Inside a gripper's geared motor, one piece carries the fixed parts of both motor and gearing. Heights z are from the actuator's rear face, on the axis.

- Housing bore 41.02 mm; three radial M2.5 screws at 30°, 150° and 270°, z = 33, with tips at radius 17.9
- Backs the output bearing's outer ring at z = 35.2
- Steel ring gear, 35.08 h6 outside, z = 29.7 to 33.9, held against 3.2 N·m at up to 75 °C
- Planet cage, 30 mm across, turns from z = 28.1 upward
- Two shaft bearings, 13 mm outside and 5 wide, starting at z = 14.6 and 21.1
- Stator with a 16 mm bore, z = 16 to 24; its windings reach z = 25.8 and give off about 12 W
- A lead guide's arm, 7 mm wide, lies at 219° from radius 17 outward, with its top at z = 26.9; it sets the case's angle
- 300 a year

Heat has to leave the stator through its bore, so the case is aluminium and its hub is the stator's seat. 7075 gives the M2.5 screws strong threads in a 3 mm rim. The piece is turned: the hub from the bar, then the ring's seat in bored soft jaws.

The ring gear is shrunk into a 35 H6 bore with 0.048 to 0.08 mm of interference. At 75 °C the case outgrows the steel by about 35 × 12×10⁻⁶ × 55 = 0.023 mm, so at least 0.025 mm remains. The ring also widens the outside by about 0.04 mm. It is therefore turned to 40.96 mm and still slides into the housing.

A 1.5 mm rib separates the bearing seats. The floor between windings and planet cage is 1.4 mm thick. The slot for the lead guide is 0.6 mm deep and lies under the thicker rim, so it doesn't thin that floor.

The part in build123d (millimetres):

```python
"""Gear case. Holds the ring gear, the rotor bearings and the stator; its rim backs the output bearing"""

import math
from build123d import *

BOND = 0.04  # play at a bonded round seat
BEARING_BOND = 0.02  # play at a turned bearing seat, filled by retaining compound
LEAD_IN = 0.3
HOUSING_D, HOUSING_TOP = 53, 41
LIP_T = 0.8
SIDE_SCREW_ANGLES, SIDE_SCREW_Z = (30, 150, 270), 33
PHASE_DOWN_ANGLE = 219
GUIDE_W = 7
GUIDE_PLAY = 0.1
GUIDE_INNER_R = 17
GUIDE_TOP = 26.9
OUTPUT_OD = 41
OUTPUT_B = 5
OUTPUT_TOP = HOUSING_TOP - LIP_T
OUTPUT_Z = OUTPUT_TOP - OUTPUT_B
RING_D = 35
RING_Z = 29.7
CASE_Z, CASE_FLOOR, CASE_ROOM_D = 26.3, 27.7, 32
CASE_SWELL = 0.04  # the ring gear widens the case by this much
HUB_D, HUB_SHOULDER_D, HUB_Z, HUB_RIB_D = 16, 19, 14.6, 11
ROTOR_BEARING = (6, 13, 5)  # 686
ROTOR_BEARING_ZS = (HUB_Z, HUB_Z + 6.5)
STATOR_Z = 16
STATOR_H = 8
ARCH_R = 1.6


def polar(r, angle):
    return (r * math.cos(math.radians(angle)), r * math.sin(math.radians(angle)))


def radial(angle, r, z):
    """A plane whose normal points out from the actuator's axis; its y is up."""
    return Plane((*polar(r, angle), z), x_dir=(*polar(1, angle + 90), 0), z_dir=(*polar(1, angle), 0))


def turned(profile):
    """The solid that (radius, z) points sweep about z."""
    with BuildPart() as part:
        with BuildSketch(Plane.XZ) as section:
            with BuildLine():
                Polyline(*profile, close=True)
            make_face()
        revolve(section.sketch, Axis.Z)
    return part.part


R = HOUSING_D / 2
C = LEAD_IN


def guide_arm(grow=0.0):
    """The lead guide's arm from above, lying along x."""
    with BuildSketch() as arm, Locations((GUIDE_INNER_R - grow, 0)):
        RectangleRounded(R, GUIDE_W + 2 * grow, ARCH_R + grow, align=(Align.MIN, Align.CENTER))
    return arm.sketch


CASE_R, HUB_R, HUB_BORE_R = (OUTPUT_OD - CASE_SWELL) / 2, (HUB_D - BOND) / 2, (ROTOR_BEARING[1] + BEARING_BOND) / 2
CASE_HUB = [(HUB_R - C, HUB_Z), (HUB_R, HUB_Z + C), (HUB_R, STATOR_Z + STATOR_H), (HUB_SHOULDER_D / 2, STATOR_Z + STATOR_H),
            (HUB_SHOULDER_D / 2, CASE_Z), (CASE_R - C, CASE_Z), (CASE_R, CASE_Z + C)]
CASE_RIM = [(CASE_R - C, OUTPUT_Z), (CASE_R, OUTPUT_Z - C)]
CASE_FRONT_BORE = [(RING_D / 2 + C, OUTPUT_Z), (RING_D / 2, OUTPUT_Z - C), (RING_D / 2, RING_Z), (CASE_ROOM_D / 2, RING_Z), (CASE_ROOM_D / 2, CASE_FLOOR),
                   (HUB_BORE_R + C, CASE_FLOOR), (HUB_BORE_R, CASE_FLOOR - C), (HUB_BORE_R, ROTOR_BEARING_ZS[1]), (HUB_RIB_D / 2, ROTOR_BEARING_ZS[1])]
CASE_REAR_BORE = [(HUB_BORE_R + C, HUB_Z), (HUB_BORE_R, HUB_Z + C), (HUB_BORE_R, HUB_Z + ROTOR_BEARING[2]), (HUB_RIB_D / 2, HUB_Z + ROTOR_BEARING[2])]

with BuildPart() as case:
    add(turned(CASE_HUB + CASE_RIM[::-1] + CASE_FRONT_BORE + CASE_REAR_BORE[::-1]))
    with Locations(*[radial(a, CASE_R, SIDE_SCREW_Z) for a in SIDE_SCREW_ANGLES]):  # M2.5
        Hole(2.5 / 2, CASE_R - CASE_ROOM_D / 2)
    extrude(Pos(0, 0, CASE_Z) * Rot(0, 0, PHASE_DOWN_ANGLE) * guide_arm(GUIDE_PLAY), GUIDE_TOP - CASE_Z, dir=(0, 0, 1), mode=Mode.SUBTRACT)

result = case.part
```
